- Drive wheel of a small drawing robot that finds its way by counting motor steps, so it must not slip or wobble on its shaft.
- Datum: the wheel's mid-plane, on its axis.
- Shaft from the inboard side: 5 mm round with two flats 3 mm apart. The flats begin 6 mm inboard and end at the mid-plane.
- The motor's face lies 10 mm inboard. Its screw heads stand 2.4 mm proud.
- Soft tyre: 6 mm wide, 43 mm bore before fitting, to be stretched by about 1 mm. It has a groove inside, 1 mm deep, 2 mm wide at its mouth and 1.4 mm at the bottom.
- Torque 30 mN m; up to 20 N on the rim when a child presses on the toy.
- Pressed on by hand tool, no other fastening wanted.
- 80,000 a year.

A press fit without a screw asks for a tough plastic that gives a little. Acetal does, and injection moulding forms bore, hub and rim together, so they run true to each other.

The bore copies the shaft's flats. Four small ribs stand 0.1 mm proud on the flats and are crushed as the wheel goes on. They take up the scatter of shaft and moulding. They start 1 mm inside the hub, so the shaft finds its way first.

The hub reaches 6 mm inboard to use the full length of the flats, and still ends 4 mm from the motor's face.

The rim is 44 mm across, which stretches the tyre by 1 mm. A ridge in its middle, 1 mm high, fills the tyre's groove and stops it from walking off. The disc is 1.8 mm thick, with five 8 mm holes that save material.

CAD program (build123d, mm):

```python
"""Wheel. About z, which points outboard."""

from build123d import *

WALL = 2
TRACK = 105
WHEEL_WIDTH = 6
WHEEL_D = 44
EAR_T = 0.8
SHAFT_D = 5
SHAFT_FLATS = 3
BRACKET_X = 40.7
MOTOR_X = BRACKET_X + WALL / 2 + EAR_T
CRUSH = 0.1
HUB_START = MOTOR_X + 4 - TRACK / 2

r, w = WHEEL_D / 2, WHEEL_WIDTH / 2
with BuildPart() as wheel:
    with BuildSketch(Plane.XZ):
        Polygon((0, HUB_START), (4.1, HUB_START), (4.2, -0.9), (r - 1.7, -0.9), (r - 1.6, -w), (r - 0.3, -w), (r, 0.3 - w), (r, -1), (r + 1, -0.7), (r + 1, 0.7),
                (r, 1), (r, w - 0.3), (r - 0.3, w), (r - 1.6, w), (r - 1.7, 0.9), (0, 0.9), align=None)
    revolve(axis=Axis.Z)
    with BuildSketch(Plane.XY.offset(HUB_START)):  # grips the shaft's flats
        Circle(SHAFT_D / 2)
        Rectangle(SHAFT_FLATS, SHAFT_D, mode=Mode.INTERSECT)
    extrude(amount=9, mode=Mode.SUBTRACT)
    chamfer(wheel.faces().sort_by(Axis.Z)[0].inner_wires()[0].edges(), 0.3)
    with BuildSketch(Plane.XY.offset(HUB_START + 1)):  # crush ribs
        with GridLocations(SHAFT_FLATS + 1.2 - 2 * CRUSH, 2, 2, 2):
            Circle(0.6)
    extrude(amount=-HUB_START - 0.1)
    with PolarLocations(13, 5):
        Hole(4)

result = wheel.part
```
